- Joins the two gear stages of a hip drive: a large plastic gear drives it, and a small steel gear takes the torque off.
- Datum: z along the shaft from its tail end.
- Ball bearings, 8 mm bore and 5 mm wide, at z 0 to 5 and z 23.7 to 28.7. Both are pushed on from the ends.
- Plastic gear: a 2.5 mm web at z 5 to 7.5 with a 20.1 mm bore and four M3 screws on a 32 mm circle, put in from the tail side.
- Steel gear: 10 mm bore, z 12 to 23, with a keyway for a 3 × 3 × 10 mm key.
- Planet gears turn round the steel gear from z 13.5 upward.
- Torque 6.3 N·m at peak, either way; about 220 rpm.
- Greased for life. 300 a year.

Plastic can't take 6.3 N·m through a key, so the shaft carries a 40 mm flange for the plastic gear. Four M3 threads on the 32 mm circle share the torque at about 98 N each, and a 20 mm pilot centres the web. The flange is 3 mm thick and ends at z 10.5, 3 mm short of the planets.

The steel gear sits on a 10.02 mm seat, a light press, with a 1.8 mm deep keyway. If the press held nothing, 6.3 N·m at 5 mm radius would put 1,260 N on the key, about 150 MPa on its flank. The shaft under the keyway sees about 58 MPa. 42CrMo4 bears both without hardening.

A 14 mm collar stops the gear at z 12. Both ends step down to 8 mm for the bearings and carry no torque. The upper shoulder stands at z 23.5, which leaves 0.2 mm of end play. Everything but keyway and threads is round, so the shaft is turned, and its seats are ground between centres. No centre can hold a flat end, so each end has a 60° centre hole with a 2 mm pilot, 4.25 mm wide at the mouth and 4.5 mm deep. A flat 1.5 mm wide is left round it.

The part in OpenSCAD (millimetres):

```openscad
// Sun shaft.

$fn = 96;

SUN_BEARING = [8, 10.6, 16, 5];
TAIL_Z = 1.5;
FACE_Z = 3.3;
FACE_WEB = 2.5;
FACE_HUB_Z = 3.2;
FACE_PILOT = 20;
FACE_PCD = 32;
SHAFT_FLANGE_D = 40;
SHAFT_FLANGE_T = 3;
SHAFT_SHOULDER_D = 10;
SHAFT_L = 28.5;
SUN_Z = 13.5;
SUN_W = 11;
SUN_BORE = 10;
KEY_W = 3;
KEY_L = 10;
KEY_DEPTH = 1.8;
PRESS = 0.02;
CARRIER_Z = 25;
// the seats are ground between centres
CENTRE_PILOT = 2;
CENTRE_MOUTH = 4.25;
CENTRE_DEPTH = 4.5;
eps = 0.01;

// A body of revolution about Z, from [diameter, z] points.
module turned(profile) {
    rotate_extrude()
        polygon([for (p = profile) [p[0] / 2, p[1]]]);
}

FACE_HUB_TOP = FACE_HUB_Z + FACE_WEB;
SHAFT_FLANGE_Z = FACE_Z + FACE_HUB_TOP - TAIL_Z;
SHAFT_PROFILE = [
    [SUN_BEARING[0] - 0.8, 0],
    [SUN_BEARING[0], 0.4],
    [SUN_BEARING[0], SUN_BEARING[3]],
    [SHAFT_SHOULDER_D, SUN_BEARING[3]],
    [SHAFT_SHOULDER_D, SUN_BEARING[3] + 0.5],
    [FACE_PILOT - 0.6, SUN_BEARING[3] + 0.5],
    [FACE_PILOT, SUN_BEARING[3] + 0.8],
    [FACE_PILOT, SHAFT_FLANGE_Z],
    [SHAFT_FLANGE_D, SHAFT_FLANGE_Z],
    [SHAFT_FLANGE_D, SHAFT_FLANGE_Z + SHAFT_FLANGE_T],
    [SUN_BORE + 4, SHAFT_FLANGE_Z + SHAFT_FLANGE_T],
    [SUN_BORE + 4, SUN_Z - TAIL_Z],
    [SUN_BORE + PRESS, SUN_Z - TAIL_Z],
    [SUN_BORE + PRESS, CARRIER_Z - TAIL_Z - 0.3],
    [SUN_BORE - 0.6, CARRIER_Z - TAIL_Z],
    [SUN_BEARING[0], CARRIER_Z - TAIL_Z],
    [SUN_BEARING[0], SHAFT_L - 0.4],
    [SUN_BEARING[0] - 0.8, SHAFT_L]
];
KEY_Z = SUN_Z + SUN_W / 2 - TAIL_Z;
KEY_FLOOR = SUN_BORE / 2 - KEY_DEPTH;
CENTRE_CONE = (CENTRE_MOUTH - CENTRE_PILOT) / 2 / tan(30);  // depth of the 60 degree cone
CENTRE_HOLE = [
    [0, CENTRE_DEPTH],
    [CENTRE_PILOT, CENTRE_DEPTH - 0.3 * CENTRE_PILOT],
    [CENTRE_PILOT, CENTRE_CONE],
    [CENTRE_MOUTH, 0]
];

difference() {
    turned(concat(
        CENTRE_HOLE,
        SHAFT_PROFILE,
        [for (i = [len(CENTRE_HOLE) - 1 : -1 : 0])
            [CENTRE_HOLE[i][0], SHAFT_L - CENTRE_HOLE[i][1]]]
    ));

    for (a = [45 : 90 : 315])
        rotate([0, 0, a])
            translate([FACE_PCD / 2, 0, SHAFT_FLANGE_Z - eps])
                cylinder(d = 3, h = SHAFT_FLANGE_T + 2 * eps);

    // DIN 6885 keyway
    translate([KEY_FLOOR, 0, KEY_Z])
        rotate([90, 0, 90])
            linear_extrude(KEY_W)
                hull()
                    for (s = [-1, 1])
                        translate([0, s * (KEY_L - KEY_W) / 2])
                            circle(d = KEY_W);
}
```
